We need 250 a year of the piece that closes the nose of a small camera aircraft and carries the camera's two brackets. The datum is the centre of its front face.
- Above and below: plates 21 mm apart, 3 mm thick, with slots 8.15 × 3.3 mm centred 8 mm to each side.
- Left and right: side walls with inner faces 40 mm apart.
- Brackets: 3 mm thick, inner faces 25 mm apart, each with a tab 10 mm high at mid-height. They are glued in.
- Camera: 8 g, 19 × 19 mm, tilting on a pivot 12.6 mm ahead at mid-height. Its back is 9 mm behind the pivot. This piece must stop it near 30° both ways.
- Three 1 mm camera wires pass through, up to 9 mm off centre.
- Flight loads reach 4.2 g, about 0.3 N from the camera.

With only 0.3 N from the camera, stiffness and good glue faces matter more than strength. A laser-cut piece of 3 mm plywood gives both. It is 39.7 mm wide, which leaves 0.15 mm at each side wall, and two tapered tabs enter each plate.

The bracket slots are 3.3 × 10.15 mm, with their middles 28 mm apart. They go right through, so the tabs are glued over the full thickness.

The height of the wire window follows from the camera's stop. At 31° a back corner of the camera touches the face 3.5 mm above or below the middle. The window is 21 × 4 mm and starts 4.5 mm above the middle, so the corner lands on solid wood. Above the window 2 mm of wood remains, backed by the plate that is glued to it.

The part in build123d (millimetres):

```python
"""Bulkhead. Closes the nose and carries the camera's brackets (the cheeks), which are glued in against a gauge 25 mm wide.

Drawn flat: y is up, the origin is the centre of the back face, and the front face is at z = 3."""

from build123d import *

PLY = 3
SLOT_PLAY, TAB_PLAY, TAB_LEAD_IN = 0.3, 0.15, 0.8  # across a slot, for sheet up to the 3.29 of EN 315; along it; taper of each tab's tip
WALL_H = 21
NOSE_HALF = 23
BULKHEAD_TABS = [(-8, 8), (8, 8)]
CHEEK_IN = 12.5
CHEEK_TAB = 10
WIRE_WINDOW_W, WIRE_WINDOW_H, WIRE_WINDOW_UP = 21, 4, 6.5


def wall(start, end, tabs, holes=(), hole_d=0):
    """A strip that stands between the plates, with tapered tabs into each of them."""
    with BuildPart() as strip:
        with BuildSketch() as outline:
            with Locations(((start + end) / 2, 0)):
                Rectangle(end - start, WALL_H)
            for middle, length in tabs:
                with Locations((middle, 0)):
                    Rectangle(length, WALL_H + 2 * PLY)
            chamfer([v for v in outline.vertices() if abs(v.Y) > WALL_H / 2 + TAB_LEAD_IN], TAB_LEAD_IN)
            for along in holes:
                with Locations((along, 0)):
                    Circle(hole_d / 2, mode=Mode.SUBTRACT)
        extrude(amount=PLY)
    return strip.part


def end_wall():
    half = NOSE_HALF - PLY - SLOT_PLAY / 2
    return wall(-half, half, BULKHEAD_TABS)


blank = end_wall()
with BuildPart() as bulkhead:
    add(blank)
    with BuildSketch():
        with GridLocations(2 * CHEEK_IN + PLY, 0, 2, 1):
            Rectangle(PLY + SLOT_PLAY, CHEEK_TAB + TAB_PLAY)
        with Locations((0, WIRE_WINDOW_UP)):
            SlotOverall(WIRE_WINDOW_W, WIRE_WINDOW_H)
    extrude(amount=PLY, mode=Mode.SUBTRACT)

result = bulkhead.part
```
